This housing carries the front half of a robotic mower and keeps sun and hosed water off its wiring; 2,000 a year. From the blade axis at the housing's underside (x left, y back, z up, mm), it holds a 30 mm roll tube along y at z 21, seated from y 86 to 137 under 15 N m and clamped from above by a saddle with screws at (±24,96) and (±24,122); a NEMA 17 motor, screw down, at (0,−52); 8 mm rods at (±52,−26) to z 28, which 16 mm sleeves climb to z 20; posts at (±50,82), (±44,−62), (±110,−108), (±62,−172), (±36,−108); a board at z 7 on (±140,−135), (±22,−172); an M16 socket (46,54), M12 vent (−30,65) and M12 socket in the nose at z 27; and roll stops at (±51,144). A bumper's rubber buffers strike the nose at (±42,−202), z 34. A T-shaped cover, 424 wide from y −205 to −89 and 176 back to 138, closes it at z 46 with screws at (±72,110), (±72,−5), (±192,−120), (±104,−164).

So many fixings in one sealed tray call for injection moulding, and ASA stands the sun. Walls and floor are 3 mm with 1° of draft.

Water must not follow the fixings in. The rods and the posts' screws therefore enter blind bosses from below, and the sleeves rise into closed towers. The cover's screws run up through hollow towers, with their heads outside. These eight and the motor's four pass right through into the tray, so each needs an O-ring under its head.

Two cross ribs cradle the roll tube and spread its 15 N m into floor and side walls. Gusseted tabs on the rear wall meet the roll stops, and lengthwise ribs back these tabs. The left rod's socket is round and the right one a slot with 0.4 mm each way, so the slide itself sets the rods' distance. Short collars under the floor centre four of the posts during assembly.

The rear wall needs a slide in the mould. The nose socket's hole is square to a drafted wall, so it is drilled afterwards.

The model, in CadQuery:

```python
"""Front frame. The brief's origin lies at (0, -200, 171) here. The carrier is the slide on the rods; deck and beam hang on the posts."""

import math
import cadquery as cq

LEAN = 4  # the front section leans nose down; its pieces are sized square to that lean
PIVOT_Z = 192  # body joint
BLADE_Y, BLADE_Z = -200, 68  # set to cut 45 high
LIFT = 20  # each way, for a cut of 25 to 65
PILOT = {2.9: 2.3, 3.5: 2.7, 4.2: 3.3}
CLEAR = {2.9: 3.3, 3.5: 3.9, 4.2: 4.6}
BOSS = {2.9: 7, 3.5: 8, 4.2: 9}
SLIP = 0.04
STOP_X = 51
STOP_Y = -56
STOP_HALF = 7
STOP_GUSSET = 18
FRONT_PLAN = [(50, -405, 25), (78, -389, 25), (212, -364, 25), (212, -289, 30), (88, -289, 76), (88, -62, 20)]
FRAME_FLOOR_Z, FRAME_RIM_Z, FRAME_WALL, FRAME_INSET = 171, 217, 3, 2.8
FRAME_SCREWS, FRAME_TOWER_Z = [(72, -90), (72, -205), (192, -320), (104, -364)], 203
BEAM_SCREWS = [(110, -308), (62, -372), (36, -308)]
DECK_POSTS, DECK_POST_BORE = [(50, -118), (44, -262)], 9
PILOT_COLLAR_H, PILOT_COLLAR_T, PILOT_PLAY = 4, 2.6, 0.2  # under the frame, for the deck's front posts and the beam's front towers
SADDLE_X = 24
SADDLE_YS = (-78, -104)
SADDLE_GAP = 0.4
SENSOR_SCREWS, SENSOR_BOARD_Z = [(140, -335), (22, -372)], 178
MOTOR_SOCKET_AT, MOTOR_SOCKET_D, SONAR_SOCKET_Z, SONAR_SOCKET_D = (46, -146), 16, 198, 12  # sealed sockets in the floor and in the nose
VENT = (-30, -135)
TUBE_D = 30
TUBE_COLLAR_D = 36
TUBE_FRONT_Y = -114
TUBE_SEAT_Y = -63
DECK_WALL = 4
SLEEVE_Z = (59, 102)
SLEEVE_D = 16
ROD_X, ROD_Y, ROD_D, ROD_L, ROD_Z, ROD_FLOAT = 52, -26, 8, 100, 99, 0.4
SCREW_Y = -52
STEPPER_HOLES = 31
STEPPER_PILOT = 22
BEAM_WALL = 4
BEAM_TOWER_BORE = 12
BUFFER_X = 42


def slope(degrees):
    return math.tan(math.radians(degrees))


def both(spots):
    """Each spot on the left and on the right."""
    return [(side * x, *rest) for x, *rest in spots for side in (1, -1)]


def group(shapes):
    """Several shapes on one stack."""
    return cq.Workplane().newObject(shapes)


def rounded(corners, z, inset=0.0):
    """The wire at height z through corners (x, y, radius) that run anticlockwise, moved in by inset."""
    points = [cq.Vector(x, y, z) for x, y, _ in corners]
    ends = []
    for k, (_, _, radius) in enumerate(corners):
        here = points[k]
        come = (here - points[k - 1]).normalized()
        go = (points[(k + 1) % len(points)] - here).normalized()
        turn = math.atan2(come.cross(go).z, come.dot(go))
        left, inward = math.copysign(1, turn), cq.Vector(-come.y - go.y, come.x + go.x, 0)
        here = here + inward * (inset / (1 + come.dot(go)))
        r = radius - left * inset if radius else 0
        reach = r * math.tan(abs(turn) / 2)
        middle = here + inward.normalized() * (left * r * (1 / math.cos(turn / 2) - 1))
        ends.append((here - come * reach, middle, here + go * reach, r))
    edges = []
    for k, (start, middle, end, r) in enumerate(ends):
        if r:
            edges.append(cq.Edge.makeThreePointArc(start, middle, end))
        edges.append(cq.Edge.makeLine(end, ends[(k + 1) % len(ends)][0]))
    return cq.Wire.assembleEdges(edges)


def lofted(plan, levels):
    """A solid through levels (inset, height) of a plan that is given by its right half."""
    corners = [*plan, *((-x, y, r) for x, y, r in reversed(plan))]
    return cq.Solid.makeLoft([rounded(corners, z, inset) for inset, z in levels], True)


def peg(x, y, root, tip, d, draft=1.0):
    """An upright boss or core pin, d across at its tip and wider toward its root."""
    at, way = cq.Vector(x, y, root), cq.Vector(0, 0, math.copysign(1, tip - root))
    length = abs(tip - root)
    if draft:
        return cq.Solid.makeCone(d / 2 + length * slope(draft), d / 2, length, at, way)
    return cq.Solid.makeCylinder(d / 2, length, at, way)


def pin(x, y, z0, z1, d):
    return peg(x, y, z0, z1, d, 0)


def rib(x0, x1, y0, y1, root, tip, draft=0.7):
    """An upright rib of that size at its tip."""
    corners = [(x0, y0, 0), (x1, y0, 0), (x1, y1, 0), (x0, y1, 0)]
    return cq.Solid.makeLoft([rounded(corners, root, -abs(tip - root) * slope(draft)), rounded(corners, tip)], True)


def facing(point, way):
    """The place at a point whose z axis looks that way."""
    return cq.Location(cq.Plane(point, (1, 0, 0), way))


def frame_inset(z):
    return FRAME_INSET + (FRAME_RIM_Z - z) * slope(1)


def frame_form(depth):
    floor, rim = FRAME_FLOOR_Z + depth, FRAME_RIM_Z + (1 if depth else 0)
    form = lofted(FRONT_PLAN, [(frame_inset(floor) + depth, floor), (frame_inset(rim) + depth, rim)])
    towers = [peg(x, y, FRAME_FLOOR_Z - 1, FRAME_TOWER_Z - FRAME_WALL + depth, 9 + 1.6 * depth) for x, y in both(FRAME_SCREWS)]
    return cq.Workplane(obj=form).cut(group(towers))


RODS = both([(ROD_X, BLADE_Y + ROD_Y)])
STEPPER_AT = (0, BLADE_Y + SCREW_Y)
STEPPER_SCREWS = [(STEPPER_AT[0] + x * STEPPER_HOLES / 2, STEPPER_AT[1] + y * STEPPER_HOLES / 2) for x in (1, -1) for y in (1, -1)]
SADDLE_SCREWS = both([(SADDLE_X, y) for y in SADDLE_YS])
TUBE_AXIS = facing((0, 0, PIVOT_Z), (0, 1, 0))
SONAR_SOCKET_HOLE = facing((0, FRONT_PLAN[0][1] + frame_inset(SONAR_SOCKET_Z), SONAR_SOCKET_Z), (0, -1, -slope(1)))
SLEEVE_STOP_Z = BLADE_Z + LIFT + SLEEVE_Z[1] + 1  # the carrier's sleeves rise into hollow towers
DECK_POST_D, BEAM_TOWER_D = DECK_POST_BORE + 1.4 * DECK_WALL, BEAM_TOWER_BORE + 1.5 * BEAM_WALL + 0.5  # where they meet the frame
BEAM_TOWER_Z = 150  # where the upright towers cross their leaning screws


def rod_sockets(mouth, end):
    """Each has a lead-in. The right rod's is a slot, so that the carrier sets the rods' distance."""
    r, (left, right) = ROD_D / 2 + 0.05, RODS
    slot = [(r + ROD_FLOAT, -r, r - 0.1), (r + ROD_FLOAT, r, r - 0.1)]
    return [
        pin(*left, mouth, end, 2 * r),
        peg(*left, mouth, mouth + 1, 2 * r, 40),
        lofted(slot, [(-0.9, mouth), (-0.08, mouth + 1), (0, end)]).translate(cq.Vector(*right, 0)),
    ]


def pilot_collar(x, y, d):
    """Leads in and centres a post of that diameter under the frame's floor."""
    r, tip = (d + PILOT_PLAY) / 2, FRAME_FLOOR_Z - PILOT_COLLAR_H
    section = [(r + 1.2, tip), (r + PILOT_COLLAR_T, tip), (r + PILOT_COLLAR_T + 0.1, FRAME_FLOOR_Z + 1), (r - 0.02, FRAME_FLOOR_Z + 1), (r + 0.04, tip + 2)]
    return cq.Workplane("XZ").polyline(section).close().revolve(360, (0, 0, 0), (0, 1, 0)).translate((x, y, 0)).val()


def frame_sockets():
    """Blind holes that open under the frame, so that its room stays sealed."""
    return (
        [pin(x, y, FRAME_FLOOR_Z - 1, FRAME_FLOOR_Z + 14, PILOT[4.2]) for x, y in both(BEAM_SCREWS + DECK_POSTS)]
        + [peg(x, y, FRAME_FLOOR_Z - 1, SLEEVE_STOP_Z, SLEEVE_D + 2) for x, y in RODS]
        + rod_sockets(SLEEVE_STOP_Z, ROD_Z + ROD_L + 0.5)
    )


floor, top, wall_x = FRAME_FLOOR_Z + FRAME_WALL, PIVOT_Z - SADDLE_GAP, FRONT_PLAN[-1][0] - FRAME_INSET - FRAME_WALL + 0.1

cradle = (
    cq.Workplane()
    .union(group(
        [rib(-wall_x, wall_x, y - 1.2, y + 1.2, floor - 1, top) for y in SADDLE_YS]
        + [rib(x - 1.2, x + 1.2, SADDLE_YS[0], TUBE_SEAT_Y - 4, floor - 1, top) for x in (STOP_X, -STOP_X)]  # back the roll stops
        + [peg(x, y, floor - 1, top, BOSS[4.2]) for x, y in SADDLE_SCREWS]
    ))
    .cut(group([pin(0, 0, TUBE_FRONT_Y, TUBE_SEAT_Y, TUBE_D - SLIP).moved(TUBE_AXIS)]))
)

# a tab under two gussets
on_tab, root, tip = facing((0, 0, FRAME_FLOOR_Z + 2), (0, 1, 0)), TUBE_SEAT_Y - 4, STOP_Y + 5.5
gusset_side = [(root, FRAME_FLOOR_Z), (tip, FRAME_FLOOR_Z), (tip, floor), (root + 2, floor + STOP_GUSSET), (root, floor + STOP_GUSSET + 0.1)]
roll_stop = (
    cq.Workplane()
    .union(group([rib(x - 1.1, x + 1.1, -STOP_GUSSET - 3, 0, root, tip - 0.2, 0.55).moved(on_tab) for x in (STOP_HALF - 1.7, 1.7 - STOP_HALF)]))
    .intersect(cq.Workplane("YZ").polyline(gusset_side).close().extrude(300, both=True))
    .union(group([rib(-STOP_HALF, STOP_HALF, -1.88, 1.88, root, tip, 0.55).moved(on_tab)]))
)

# back the bumper's buffers
buffer_ribs = (
    cq.Workplane()
    .union(group([rib(x - 0.9, x + 0.9, FRONT_PLAN[0][1], FRONT_PLAN[0][1] + 24, floor - 1, FRAME_RIM_Z - 5, 0.55) for x in (BUFFER_X, -BUFFER_X)]))
    .intersect(frame_form(FRAME_WALL / 2))
)

frame = (
    frame_form(0)
    .union(group([peg(0, 0, TUBE_SEAT_Y - 4, TUBE_SEAT_Y, TUBE_COLLAR_D + 1, 2).moved(TUBE_AXIS)]))
    .union(roll_stop.translate((STOP_X, 0, 0)))
    .union(roll_stop.translate((-STOP_X, 0, 0)))
    .cut(frame_form(FRAME_WALL))
    .union(cradle)
    .union(group([peg(x, y, floor - 1, FRAME_FLOOR_Z + 16.5, BOSS[4.2]) for x, y in both(BEAM_SCREWS + DECK_POSTS)]))
    .union(group([peg(x, y, floor - 1, z, d) for x, y in RODS for z, d in ((SLEEVE_STOP_Z + FRAME_WALL, SLEEVE_D + 7.5), (ROD_Z + ROD_L + 3, ROD_D + 6))]))
    .union(group([peg(x, y, floor - 1, z, BOSS[2.9]) for x, y in both(SENSOR_SCREWS) for z in (SENSOR_BOARD_Z, FRAME_FLOOR_Z - 4)]))
    .union(group(
        [pilot_collar(x, y, DECK_POST_D) for x, y in both(DECK_POSTS[1:])]
        + [pilot_collar(x, y + (FRAME_FLOOR_Z - BEAM_TOWER_Z) * slope(LEAN), BEAM_TOWER_D) for x, y in both(BEAM_SCREWS[1:2])]
    ))
    .union(buffer_ribs)
)

through = [(*STEPPER_AT, STEPPER_PILOT + 0.2), *((x, y, 3.4) for x, y in STEPPER_SCREWS), (*MOTOR_SOCKET_AT, MOTOR_SOCKET_D + 0.3), (*VENT, 12.3)]
frame = (
    frame
    .cut(group(frame_sockets() + [pin(0, 0, TUBE_SEAT_Y - 7, TUBE_SEAT_Y + 1, TUBE_D + 0.2).moved(TUBE_AXIS)]))
    .cut(group(
        [pin(x, y, floor, PIVOT_Z + 1, PILOT[4.2]) for x, y in SADDLE_SCREWS]
        + [pin(x, y, FRAME_FLOOR_Z - 1.6, SENSOR_BOARD_Z + 1, PILOT[2.9]) for x, y in both(SENSOR_SCREWS)]
    ))
    .cut(group([pin(x, y, FRAME_TOWER_Z - 5, FRAME_TOWER_Z + 1, CLEAR[4.2]) for x, y in both(FRAME_SCREWS)]))
    .cut(group([pin(x, y, FRAME_FLOOR_Z - 1, floor + 1, d) for x, y, d in through]))
    .cut(group([peg(*STEPPER_AT, floor, floor - 2.1, STEPPER_PILOT, 45)]))  # holds an O-ring 22 x 1.5
    .cut(group([pin(0, 0, 1, -FRAME_WALL - 1, SONAR_SOCKET_D + 0.3).moved(SONAR_SOCKET_HOLE)]))
)

result = frame
```
